Inside a servo drive, a circuit board at 310 V faces an earthed metal plate 12.4 mm away. This part guards the plate against a bent lead or loose strand. A power module's raised pad, 35.8 mm wide and 63.6 high, must stay bare for heat transfer. From the pad's centre, towards the drive's back and up, the plate starts at −26.8 and ends at a wall at +31.3; its lower edge is at −32. A 7 mm boss stands at 24.5, 40.5. Cover the plate beside and above the pad, up to about 45 mm above its centre. The metal reaches about 90 °C, and the material must not feed a flame. 20,000 a year.

Flame-retardant polycarbonate film, 0.38 mm thick, insulates 310 V easily, stays stiff at 90 °C and can be die-cut flat. Adhesive on the metal side keeps it out of the way when the board goes in.

The blank is 56.3 × 76.5 mm. Its window clears the pad by 0.5 mm at the sides and top, so the film can't creep under the module and spoil its contact. The window runs out through the lower edge, because the pad itself reaches almost to the plate's edge and a strip there would be useless. That makes the part an arch with legs 7.6 and 11.9 mm wide.

One upper corner is notched to pass the boss with 1 mm to spare. The side and lower edges stop 0.7 to 1 mm short of the plate's edges and the wall, which allows for placing by hand.

The model, in build123d:

```python
"""Insulating sheet.

X runs towards the drive's back and Y up; the pad's centre is at (95, 102).
The face at z = 0.38 lies on the metal and carries the adhesive.
"""

import math
from build123d import *

BAY_Z = 70
FILM_T = 0.38
BOSS_D, BOSSES = 7, [(23, 151.8), (119.5, 142.5), (119.5, 8.2), (80, 8.2), (23, 8.2)]
SHEET_BOX = (69, BAY_Z + 1, 125.3, 147.5)
MODULE_AT = (95, 102)
MODULE_SIZE = (33.8, 48, 12)
MODULE_PITCH = 53


def corner_arc(before, corner, after):
    """Start, middle and end of the arc that rounds a corner (x, y, radius); a sharp corner gives itself."""
    at = Vector(corner[:2])
    if len(corner) < 3 or not corner[2]:
        return [at]
    back, on = (Vector(before[:2]) - at).normalized(), (Vector(after[:2]) - at).normalized()
    half, radius = math.radians(back.get_angle(on) / 2), corner[2]
    reach = radius / math.tan(half)
    return [at + back * reach, at + (back + on).normalized() * (radius / math.sin(half) - radius), at + on * reach]


def outline(corners):
    """A sketch through corners (x, y) or (x, y, radius)."""
    arcs = [corner_arc(corners[k - 1], c, corners[(k + 1) % len(corners)]) for k, c in enumerate(corners)]
    with BuildSketch() as shape:
        with BuildLine():
            for arc, following in zip(arcs, arcs[1:] + arcs[:1]):
                if len(arc) == 3:
                    ThreePointArc(*arc)
                Line(arc[-1], following[0])
        make_face()
    return shape.sketch


def box_corners(x0, y0, x1, y1, radius=0):
    return [(x0, y0, radius), (x1, y0, radius), (x1, y1, radius), (x0, y1, radius)]


def centred(at, size, radius=0):
    return box_corners(at[0] - size[0] / 2, at[1] - size[1] / 2, at[0] + size[0] / 2, at[1] + size[1] / 2, radius)


MODULE_PAD = (MODULE_SIZE[0] + 2, MODULE_PITCH + 10.6)


def insulating_sketch():
    with BuildSketch() as sheet:
        (y0, z0, y1, z1), (y, z) = SHEET_BOX, (v - BOSS_D / 2 - 1 for v in BOSSES[1])
        add(outline([(y0, z0, 2), (y1, z0, 2), (y1, z, 1), (y, z, 2), (y, z1, 2), (y0, z1, 2)]))
        add(outline(centred((MODULE_AT[0], MODULE_AT[1] - 5), (MODULE_PAD[0] + 1, MODULE_PAD[1] + 11), 3)), mode=Mode.SUBTRACT)
    return sheet.sketch


sketch = insulating_sketch()
thickness = FILM_T
draft = 0

with BuildPart() as piece:
    extrude(sketch, thickness, taper=draft)

result = piece.part
```
